- Second bearing ear of a robotic finger's first bone. It is fitted last, because the 6 mm journal that it runs on is rigid with the part below.
- Datum: the journal's axis, z 0. The ear has from x -3.5 to -6.8; the part below has a tongue that ends at x -3.3, a journal that ends at x -6.8 and has a 0.5 mm fillet at its root, and a shoulder at z -6.2 under the ear.
- Turns 0 to 90° on the journal and must not bend back.
- The bone's flank, from z 6.2 up, is 13 mm deep and may be recessed to suit. A rubber pad covers it later.
- A 0.5 mm tendon wraps round the front of this ear at x -5.15 with a lever of 5 mm, and ends in a 2 mm knot behind it.
- Journal load 74 N held, 117 N at the peak; tendon 49 and 78 N.
- 25 a year, fixed for good.

The joint between ear and bone should carry load by its shape, with the adhesive only keeping it in place. So the ear runs on into a waisted tenon: 8.4 mm wide at the shoulder, 6 mm at z 14, and 8.4 mm again up to z 20. It can't pull out along the finger in either direction. If its end alone took the journal's peak load, that would be 117 / (8.4 x 3) = 4.6 MPa, as a chamfer takes 0.3 mm of its thickness.

The ear is 3.3 mm thick and printed in resin on its inner face, with the bore upright. The bore is 6.3 mm, for 0.15 mm of play all round.

A groove 1.3 mm wide guides the tendon on its 5 mm lever. It is open all over the front, so the tendon leaves on a tangent at any angle. A notch at the back holds the knot. The heel is squared off to stop the joint when straight. It ends 0.2 mm above the shoulder below; taut tendons draw the ear down by the bore's 0.15 mm of play, and the last 0.05 mm lets the finger bend back by 0.6° before the heel lands. That misses the brief: the heel must be 0.05 mm longer and end at z -6.05, on this ear and on the first one, so that with taut tendons both land at 0°.

CAD program (FreeCAD, mm):

```python
"""Knuckle ear. The first segment's second ear. Its waisted tenon lies in the bone's side, under the pad, and takes the load by its shape"""

import math

import FreeCAD as App
import Part
from FreeCAD import Vector

BONE_W = 13.6
DRUM_R = 6
TONGUE_W = 6.6
GAP = 0.2
FORK_W, SHOULDER = TONGUE_W + 2 * GAP, DRUM_R + GAP
PIN_PLAY = 0.3
EAR_EDGE_R = 0.5
KNUCKLE_D = 6
EAR_TENON, TENON_Y = [(4.2, SHOULDER), (3, 14), (4.2, 18), (4.2, 20)], -0.8  # half width, z; one ear is bonded in after its journal is fitted
CHANNEL_D = 1.3
TENDON_R = 5  # every tendon's lever on its drum
GROOVE_R = TENDON_R - 0.3
SIDE_X = 5.15
EAR_KNOT_Y = 4.6


def along_x(edges, x0, x1):
    """Extrudes a closed profile drawn in (y, z)."""
    face = Part.Face(Part.Wire(edges))
    return face.translated(Vector(x0, 0, 0)).extrude(Vector(x1 - x0, 0, 0))


def lines(points):
    return Part.makePolygon([Vector(0, y, z) for y, z in points]).Edges


def arc(*points):
    return Part.Arc(*[Vector(0, y, z) for y, z in points]).toShape()


def bore(d, x0, x1, lead=0.3):
    """A hole along X with a lead-in at both mouths."""
    r = d / 2
    corners = [(x0, 0), (x0, r + lead), (x0 + lead, r), (x1 - lead, r), (x1, r + lead), (x1, 0), (x0, 0)]
    profile = Part.Face(Part.makePolygon([Vector(x, 0, z) for x, z in corners]))
    return profile.revolve(Vector(0, 0, 0), Vector(1, 0, 0), 360)


def eye():
    """Side view of the ear round the axis at z = 0; its heel stops the joint from bending back."""
    r = DRUM_R
    k = r * math.sqrt(0.5)
    return [
        arc((-r, 0), (-k, -k), (0, -r)),
        *lines([(0, -r), (5, -r), (r, -4.5), (r, SHOULDER), (-r, SHOULDER), (-r, 0)]),
    ]


def ear():
    """One ear of the fork, with its outer edge rounded."""
    solid = along_x(eye(), -BONE_W / 2, -FORK_W / 2)
    outer = [
        e for e in solid.Edges
        if abs(e.CenterOfMass.x + BONE_W / 2) < 1e-4 and e.CenterOfMass.z < SHOULDER - 1e-4
    ]
    return solid.makeFillet(EAR_EDGE_R, outer)


def wrap(x):
    """A tendon's way over the drum at z = 0 to its knot at the back. It is open all over the front, so that the tendon leaves on a tangent at any angle."""
    far = DRUM_R + 1
    end = (1, -math.sqrt(GROOVE_R**2 - 1))
    way = [
        arc((0, GROOVE_R), (-GROOVE_R, 0), end),
        *lines([
            end, (1, -far), (-far, -far), (-far, GROOVE_R + 1.1),
            (far, GROOVE_R + 1.1), (far, GROOVE_R), (0, GROOVE_R),
        ]),
    ]
    return along_x(way, x - CHANNEL_D / 2, x + CHANNEL_D / 2)


def knuckle_ear():
    """An ear of the first segment: the bearing of one journal, and the drum of one side tendon."""
    x = -SIDE_X
    solid = ear()
    solid = solid.cut(bore(KNUCKLE_D + PIN_PLAY, -BONE_W / 2, -FORK_W / 2))
    solid = solid.cut(wrap(x))
    y = EAR_KNOT_Y - 0.2
    notch = Part.makeBox(3.4, DRUM_R - y, SHOULDER - 3.8, Vector(x - 1.7, y, 3.8))  # notch for the knot
    return solid.cut(notch)


def ear_tenon():
    points = [(TENON_Y + half, z) for half, z in EAR_TENON]
    points += [(TENON_Y - half, z) for half, z in EAR_TENON[::-1]]
    solid = along_x(lines([*points, points[0]]), -BONE_W / 2, -FORK_W / 2)
    inner = [
        e for e in solid.Edges
        if abs(e.CenterOfMass.x + FORK_W / 2) < 1e-4 and e.CenterOfMass.z > SHOULDER + 1e-4
    ]
    return solid.makeChamfer(0.3, inner)


result = ear_tenon().fuse(knuckle_ear()).removeSplitter()
Part.show(result)
```
